Inside a robot's turning frame, a bundle of cables and an air hose rises along the swing axis and hangs from a clamp, which this part must hold. The clamp's seat is upright, 28 mm behind the axis, with its M6 screw 327 mm above a machined floor; the floor has two M6 threads 88 mm behind the axis and 16 mm to each side, and a tube of 100 mm diameter round the axis stands 4 mm proud of it. The bundle weighs about 2 kg and twists half a turn each way, a fitter may pull on the clamp with 100 N while laying the cables, and 300 are needed a year.

The screws lie outside the tube and the clamp sits inside its outline, so the part has to step inwards as it rises. One strip does this with two bends: a flat foot, a 45° slope that passes over the tube's rim, and an upright whose front face lies 28 mm from the axis.

The fitter's pull sets the thickness. At the foot, 100 N on about 320 mm gives 32 N m. A strip 54 x 6 mm has a section modulus of 324 mm³, so it works at about 100 MPa. At 3 mm it would see about 400 MPa and yield, as S355 has 355.

The strip is laser-cut and bent on the brake with an inside radius of 6 mm, then painted. The 54 mm width takes both floor screws, which are 32 mm apart. All three holes are 6.6 mm.

CAD program (CadQuery, mm):

```python
"""Cable bracket."""

import math
import cadquery as cq

CLEAR = {3: 3.4, 4: 4.5, 5: 5.5, 6: 6.6, 8: 9, 10: 11, 12: 13.5, 16: 17.5, 20: 22}
WAIST_MOTOR_Z = 418
CABLE_BRACKET, BRACKET_T, BRACKET_SCREWS = [(-104, 3), (-65, 3), (-31, 37), (-31, 342)], 6, [(-88, -16), (-88, 16)]
TRUNK_TOP = 745
TRUNK_CLAMP = (33, 28)
FRAME_CLAMP = (-TRUNK_CLAMP[1], 0, TRUNK_TOP - WAIST_MOTOR_Z)  # its height is from the robot's foot, where the machined floor lies at 418; as high as the robot's arm above it allows: the bundle hangs from it along the swing axis
BRACKET_W = 54

# A strip bent along its middle line (x, z), with an inside radius of one thickness
start, low, high, end = CABLE_BRACKET
half = BRACKET_T / 2
shift = half * math.tan(math.radians(45 / 2))  # both bends turn by 45 degrees
outer = [(low[0] + shift, low[1] - half), (high[0] + half, high[1] - shift)]
inner = [(high[0] - half, high[1] + shift), (low[0] - shift, low[1] + half)]


def bend_edges(corners):
    first, second = [cq.selectors.NearestToPointSelector((x, 0, z)) for x, z in corners]
    return first + second


bracket = (
    cq.Workplane("XZ")
    .polyline([
        (start[0], start[1] - half),
        *outer,
        (end[0] + half, end[1]),
        (end[0] - half, end[1]),
        *inner,
        (start[0], start[1] + half),
    ])
    .close()
    .extrude(BRACKET_W / 2, both=True)
)
bracket = bracket.edges(bend_edges(inner)).fillet(BRACKET_T)
bracket = bracket.edges(bend_edges(outer)).fillet(2 * BRACKET_T)

bracket = (
    bracket
    .copyWorkplane(cq.Workplane("XY", origin=(0, 0, BRACKET_T)))
    .pushPoints(BRACKET_SCREWS)
    .hole(CLEAR[6], BRACKET_T)
    .copyWorkplane(cq.Workplane("YZ", origin=FRAME_CLAMP))
    .hole(CLEAR[6], BRACKET_T)
)

result = bracket
```
